Four of these hold the arms of a spraying drone to its body, which makes 1,200 a year. Each sits between two flat plates 46 mm apart and grips a 35 mm aluminium tube midway between them. Take the root's inner end on the tube's axis as datum, with x outward.

Requirements:
- Both plates have holes for M4 screws at x = 7 and 41 mm, y = ±17.5 mm.
- The tube has a 4.05 mm hole at x = 24 mm on its −y side, which must fix its turn and keep it from pulling out.
- A rotor pushes up with 150 N at x = 590.5 mm.
- The tube goes in before the upper plate is on, but its grip must be adjustable afterwards. From then on tools come only from above, through holes that the plate can be given.
- Spray and wash water reach it.

The section across the tube is the same all along, so I extrude it in 6061, saw it to 48 mm and bore the seat to 35.1 mm. At the outer end the moment is 150 N × 0.5425 m = 81 N m, which the tube passes on along the full 48 mm.

A 42 mm round surrounds the tube. Beside it stand two 9 mm wide columns that reach both plates, tapped M4 from each face exactly where the plates have their holes. One side carries a 16 mm high ear with a 1.5 mm slit, and two upright M4 screws at x = 14 and 34 mm close it. They stand 27 mm from the axis, outside the column, so a key reaches them from above.

Friction alone doesn't set the rotor upright. An M4 screw through the unslit side enters the tube's hole and fixes both turn and position. A small bevel at the outer end leads the tube in. After tumbling, the part is anodised with its threads masked.

The model, in build123d:

```python
"""Arm root."""

import math
from collections import namedtuple
from build123d import *

PITCH = {3: 0.5, 4: 0.7, 5: 0.8}  # ISO coarse threads
CLEAR = {3: 3.4, 4: 4.5, 5: 5.5}
BAY_H = 46  # between the plates
TUBE_D = 35
TUBE_SEAT = TUBE_D + 0.1  # bores for drawn 35 mm tube
ROOT_L = 48
ROOT_W = 44
ROOT_SCREWS = [(x, y) for x in (7, 41) for y in (-17.5, 17.5)]
ROOT_PINCH = [(14, 27), (34, 27)]
EAR_H, SLIT = 16, 1.5
LOCATE_R = 22
ROOT_LOCATE_X = 24
CUT = Mode.SUBTRACT
Drilled = namedtuple("Drilled", "at along d depth tap thread pitch ream", defaults=(None,) * 4)


def tapped(at, along, size, thread, pitch=None):
    """A tapped hole, drilled three pitches deeper than its thread."""
    pitch = pitch or PITCH[size]
    return Drilled(at, along, round((size - pitch) * 20) / 20, thread + 3 * pitch, size, thread, pitch)


def half_section(points, plane=Plane.XZ):
    """The face to revolve: (radius, z) for an upright piece, (x, radius) for a lying one."""
    return Face(Wire.make_polygon([plane.from_local_coords(p) for p in points]))


def drill(holes):
    """Cuts holes with the drill's point; threads stand at their major diameter."""
    for hole in holes:
        r = (hole.ream or hole.d) / 2
        mouth = [(hole.tap / 2, 0), (hole.tap / 2, hole.thread), (r, hole.thread)] if hole.tap else [(r, 0)]
        section = half_section([(0, 0), *mouth, (r, hole.depth), (0, hole.depth + 0.6 * r)])
        add(Plane(hole.at, z_dir=hole.along) * Solid.revolve(section, 360, Axis.Z), mode=CUT)


def polar(radius, angle):
    return radius * math.cos(math.radians(angle)), radius * math.sin(math.radians(angle))


def pinch_holes(places, size, height):
    """Clear in the upper ear, tapped in the lower."""
    ear = (height - SLIT) / 2
    return [hole for x, y in places for hole in (Drilled((x, y, height / 2), (0, 0, -1), CLEAR[size], ear + 0.2), tapped((x, y, -SLIT / 2), (0, 0, -1), size, ear + 1.5))]


def radial(x, radius, angle):
    """A point on a lying round, at that angle from +y toward +z, and the way from it to the axis."""
    return (x, *polar(radius, angle)), (0, *polar(-1, angle))


def locating_thread(x, angle):
    return tapped(*radial(x, LOCATE_R, angle), 4, 6.5)


ROOT_HOLES = [*[tapped((x, y, s * BAY_H / 2), (0, 0, -s), 4, 9) for x, y in ROOT_SCREWS for s in (1, -1)], *pinch_holes(ROOT_PINCH, 4, EAR_H), locating_thread(ROOT_LOCATE_X, 180)]


def root_section(bore):
    with BuildSketch() as section:
        Circle(TUBE_D / 2 + 3.5)
        with Locations((ROOT_W / 2 - 4.5, 0), (4.5 - ROOT_W / 2, 0)):
            RectangleRounded(9, BAY_H, 1)
        with Locations((ROOT_W / 2, 0)):
            RectangleRounded(22, EAR_H, 2)
        Circle(bore / 2, mode=CUT)
    return section.face()


seat = TUBE_SEAT / 2
with BuildPart() as root:
    extrude(Plane.YZ * root_section(TUBE_SEAT), ROOT_L, dir=(1, 0, 0))
    revolve(half_section([(ROOT_L - 1, seat - 0.5), (ROOT_L, seat + 0.5), (ROOT_L, seat - 0.5)]), Axis.X, mode=CUT)  # lead-in
    Box(ROOT_L, ROOT_W, SLIT, align=(Align.MIN, Align.MIN, Align.CENTER), mode=CUT)
    drill(ROOT_HOLES)

result = root.part
```
